The upper arm of a robot is a pair of parallel plates. At the shoulder it needs a hub that joins the plates and carries the bearings on which the arm swings. Datum: the arm's mid-plane.

- Plates: 8 mm thick, inner faces at ±67 mm, each with a 55 mm bore.
- Bearings: two taper roller bearings 32005 (25 × 47 × 15), outer faces at ±75 mm. A 31 mm sleeve runs between their inner rings.
- Load: up to 26 kN across the axis, swinging slowly through 155°.
- Cables pass 40 mm from the axis; stay inside that.
- The bearings must be greased without taking the arm apart.
- Weight on the arm costs reach.
- 20 a year.

Both bearings must be in line, so one turned piece holds them, in aluminium 7075 for low weight.

Each end is 55.06 mm and presses into its plate. The 62 mm body between forms shoulders that set the plates 134 mm apart. The bearing seats are 46.99 mm wide and 15 mm deep, so more than half of each bearing lies within the plate's own thickness. The 26 kN passes almost straight from bearing to plate.

The middle therefore carries little. It is turned down to 42 mm over a length of 94 mm, which saves about 0.43 kg and leaves a 5 mm wall round the 32 mm bore. The spacer sleeve passes through that bore.

Behind each bearing the bore widens to 40 mm. An M6 hole for a grease nipple opens into one of these chambers. The other bearing gets its grease only through the 0.5 mm gap round the sleeve, which is to be tested.

CAD program (FreeCAD, mm):

```python
"""Shoulder hub."""

import FreeCAD as App
import Part
from FreeCAD import Vector

GRIP = 0.03  # added to a shaft that is pressed in
SEAT = 0.01  # added to a shaft under a bearing and taken off its seat: k5, K7
NEST = 47 - SEAT
LEAD_IN = 0.5
CHEEK_T = 8
UPPER_IN = 67
BOSS_D = 62
HUB_SPIGOT = 55


def lathe(points):
    """Revolves a profile of (radius, z)."""
    profile = Part.makePolygon([Vector(r, 0, z) for r, z in points + points[:1]])
    return Part.Face(profile).revolve(Vector(0, 0, 0), Vector(0, 0, 1), 360)


def stepped(z, steps, lead=-LEAD_IN):
    """A shaft or a bore from z upward in steps of (diameter, end), with a lead-in at both ends."""
    points = []
    for d, end in steps:
        points += [(d / 2, z), (d / 2, end)]
        z = end
    edge = abs(lead)
    (r0, z0), (r1, z1) = points[0], points[-1]
    return lathe([(0, z0), (r0 + lead, z0), (r0, z0 + edge), *points[1:-1], (r1, z1 - edge), (r1 + lead, z1), (0, z1)])


def bored(z, steps):
    return stepped(z, steps, LEAD_IN)


def groove(d0, d1, z0, z1):
    return lathe([(d0 / 2, z0), (d1 / 2, z0), (d1 / 2, z1), (d0 / 2, z1)])


half = UPPER_IN

end = half + CHEEK_T
hub = stepped(-end, [(HUB_SPIGOT + 2 * GRIP, -half), (BOSS_D, half), (HUB_SPIGOT + 2 * GRIP, end)])
hub = hub.cut(groove(42, BOSS_D + 2, 20 - half, half - 20))
hub = hub.cut(bored(-end, [(NEST, 15 - end), (40, 16 - half), (32, half - 16), (40, end - 15), (NEST, end)]))
# starts 1 mm outside the boss, 13 deep from its surface
hub = hub.cut(Part.makeCylinder(6 / 2, 13 + 1, Vector(0, BOSS_D / 2 + 1, half - 12), Vector(0, -1, 0)))

result = hub
Part.show(result)
```
